When a motor starter's overload relay trips, a normally closed contact must open and cut the 220 V coil circuit, which carries about 0.1 A; this part is the contact's moving side and must press it closed by itself. Seen from the front, with the fixed tip's centre and the plane it stands on as datum, the leaf starts from a flat terminal face in the same plane, centred 6.5 mm left and 23 mm up, and carries a contact rivet with a 2 mm shank and a 1 mm high head against the fixed tip, which is also 1 mm high. Two cams rest 1.6 mm below and 1.6 mm above the centre, the lower one 5.5 to 9.5 mm and the upper one 6 to 9 mm to the right, and either must be able to push the leaf 1.5 mm back; the relay works from -5 to +55 °C, and 50,000 leaves are needed each year.

This part is conductor and spring in one, which suits phosphor bronze: 0.25 mm strip, formed in a progressive die.

A tab 6 mm wide is soft-soldered to the terminal, at a heat that leaves the spring its temper. Below it, a joggle brings the leaf 2 mm out of the terminal's plane, the height of the two contact heads, so they meet flat.

The leaf is bent 5° further than it sits. Over about 18 mm that is 18 × tan 5° = 1.6 mm of deflection. In bending alone the rate is 3 × 110000 × 0.0078 / 18³ = 0.44 N/mm, or 2.3 mm/N. The rivet stands 6.5 mm to the side of the tab, so the leaf also twists, which adds 6.5² × 18 / (41000 × 0.031) = 0.6 mm/N. At 1 / 2.9 = 0.34 N/mm, the contact closes with about 0.55 N, still enough for silver contacts at 0.1 A.

The blade slants from the tab to the rivet, then sends a finger 9 mm to the right, where the cams act. The finger is 3 mm high and so stands free in the 3.2 mm between the resting cams. The section is at least 5 × 0.25 = 1.25 mm² down to the rivet, ample for 0.1 A.

The model, in CadQuery:

```python
"""Contact leaf. Moving contact 95-96, soft-soldered to the upper terminal; bent 5 degrees further than it sits. Drawn as it sits.
Origin: on the leaf's front face at the rivet's centre, 2 mm behind the plane that the fixed tip stands on; Y points to the back, Z up."""

import math

import cadquery as cq
from cadquery.selectors import NearestToPointSelector

SMALL_TIP_H = 1
CONTROL = [(26.5, 46.5), (33, 23.5)]  # terminals 95 and 96: x, underside
CONTACT_SHANK = 2
LEAF_T = 0.25
BEND_R = 1  # inside radius

x, z = CONTROL[0][0] - CONTROL[1][0], CONTROL[0][1] - CONTROL[1][1]
step = 2 * SMALL_TIP_H

# The strip steps sideways at 45 degrees; its corners are mitred to keep the thickness.
mitre = LEAF_T / 2 * math.tan(math.radians(22.5))
upper, lower = z - 3.5, z - 3.5 - step
strip = (
    cq.Workplane("YZ")
    .polyline([
        (-step, z + 3),
        (-step, upper - mitre),
        (0, lower - mitre),
        (0, -3),
        (LEAF_T, -3),
        (LEAF_T, lower + mitre),
        (LEAF_T - step, upper + mitre),
        (LEAF_T - step, z + 3),
    ])
    .close()
    .extrude(12, both=True)
    # insides of the bends
    .edges(
        NearestToPointSelector((0, LEAF_T - step, upper + mitre))
        + NearestToPointSelector((0, 0, lower - mitre))
    )
    .fillet(BEND_R)
    # outsides of the bends
    .edges(
        NearestToPointSelector((0, -step, upper - mitre))
        + NearestToPointSelector((0, LEAF_T, lower + mitre))
    )
    .fillet(BEND_R + LEAF_T)
)

outline = (
    cq.Workplane("XZ")
    .polyline([
        (x - 3, z + 3), (x - 3, 10), (-3, 3), (-3, -3), (3, -3), (4.5, -1.5),
        (9, -1.5), (9, 1.5), (4.5, 1.5), (x + 3, 12), (x + 3, z + 3),
    ])
    .close()
    .extrude(3, both=True)
    .edges("|Y")
    .fillet(0.5)
)

shank_hole = cq.Workplane("XZ").circle(CONTACT_SHANK / 2).extrude(-LEAF_T)

result = strip.intersect(outline).cut(shank_hole)
```
